This sheet is repeated to build the 150 mm stator core of an eight-pole servo motor without a casing, so its edge is also the motor's outside.

- Outline: octagon, 170 mm across flats, to match the brackets.
- Bore: 110 mm, round a rotor with a 0.6 mm gap.
- 36 slots for a two-layer winding, whose wires enter from the bore a few at a time and must then be held in.
- Each pole sends about 2.2 mWb through the core, at up to 133 Hz.
- Four 10 mm steel bars at radius 85, at 22.5° from a flat's centre and every 90° on, tie the stack and are welded to every sheet from outside.
- Strip is slightly wedge-shaped in thickness; the stack's ends must come out parallel.
- 900,000 a year.

At 900,000 a year a progressive die is the clear choice, in 0.5 mm M400-50A, thin enough for 133 Hz.

The teeth are parallel, 4 mm wide, so no part of a tooth saturates first. The gap's flux peaks near 0.53 T, and a slot pitch of 9.6 mm squeezes it into 4 mm: 1.3 T. The round slot bottoms reach radius 74.1, leaving 10.9 mm of iron at the flats. Half a pole's flux there gives 1.1 mWb / (10.9 × 150 mm²) = 0.7 T. Behind a bar hole only 6.1 mm remain, which still gives 1.2 T.

Slot mouths of 2.6 mm let wires in, and the tooth tips keep a wedge behind them. Each 10.25 mm bar hole opens to its corner by 3 mm, so the weld reaches bar and sheet together. Holes and slots repeat every 90°, so packs can be turned a quarter to cancel the strip's wedge.

The part in CadQuery (millimetres):

```python
"""Stator lamination."""

import math
import cadquery as cq

BODY, BODY_R = 170, 3  # across flats; corner radius
TIE_R, TIE_A = 85, 22.5  # four bars, in every second corner
BAR_D = 10
SHEET = 0.5
STATOR_BORE, SLOTS, TOOTH = 110, 36, 4
SLOT_MOUTH, SLOT_FROM, SLOT_CENTRE = 2.6, 56.4, 70
SLOT_ANGLE = 360 / SLOTS
SLOT_R = SLOT_CENTRE * math.sin(math.radians(SLOT_ANGLE / 2)) - TOOTH / 2
BAR_HOLE, WELD_GAP = BAR_D + 0.25, 3


def tan(degrees):
    return math.tan(math.radians(degrees))


def octagon(flats, radius=BODY_R):
    return (
        cq.Workplane("XY")
        .polygon(8, flats / math.cos(math.radians(22.5)))
        .extrude(SHEET)
        .edges("|Z")
        .fillet(radius)
        .rotate((0, 0, 0), (0, 0, 1), 22.5)
    )


def slot_wall(x, inset=0):
    """Half the width of a slot at x; the teeth between are parallel."""
    return x * tan(SLOT_ANGLE / 2) - (TOOTH / 2 + inset) / math.cos(math.radians(SLOT_ANGLE / 2))


def slot_shape(start, inset=0):
    """A round-bottomed slot along x, from start outward."""
    touch = SLOT_CENTRE - (SLOT_R - inset) * math.sin(math.radians(SLOT_ANGLE / 2))
    return (
        cq.Workplane("XY")
        .moveTo(touch, slot_wall(touch, inset))
        .lineTo(start, slot_wall(start, inset))
        .lineTo(start, -slot_wall(start, inset))
        .lineTo(touch, -slot_wall(touch, inset))
        .threePointArc((SLOT_CENTRE + SLOT_R - inset, 0), (touch, slot_wall(touch, inset)))
        .close()
        .extrude(SHEET)
    )


def core_outline():
    """The outline of the sheet: each bar lies in a hole that opens to its corner, for the seam."""
    return (
        octagon(BODY)
        .polarArray(TIE_R, TIE_A, 360, 4)
        .circle(BAR_HOLE / 2)
        .cutBlind(SHEET)
        .polarArray(TIE_R + BAR_HOLE / 2, TIE_A, 360, 4)
        .rect(BAR_HOLE, WELD_GAP)
        .cutBlind(SHEET)
    )


slot = slot_shape(SLOT_FROM).val()
slots = cq.Workplane("XY").polarArray(0, 0, 360, SLOTS).eachpoint(lambda loc: slot.moved(loc))

result = (
    core_outline()
    .moveTo(0, 0)
    .circle(STATOR_BORE / 2)
    .cutBlind(SHEET)
    .cut(slots)
    .polarArray(STATOR_BORE / 2, 0, 360, SLOTS)
    .rect(4, SLOT_MOUTH)
    .cutBlind(SHEET)
)
```
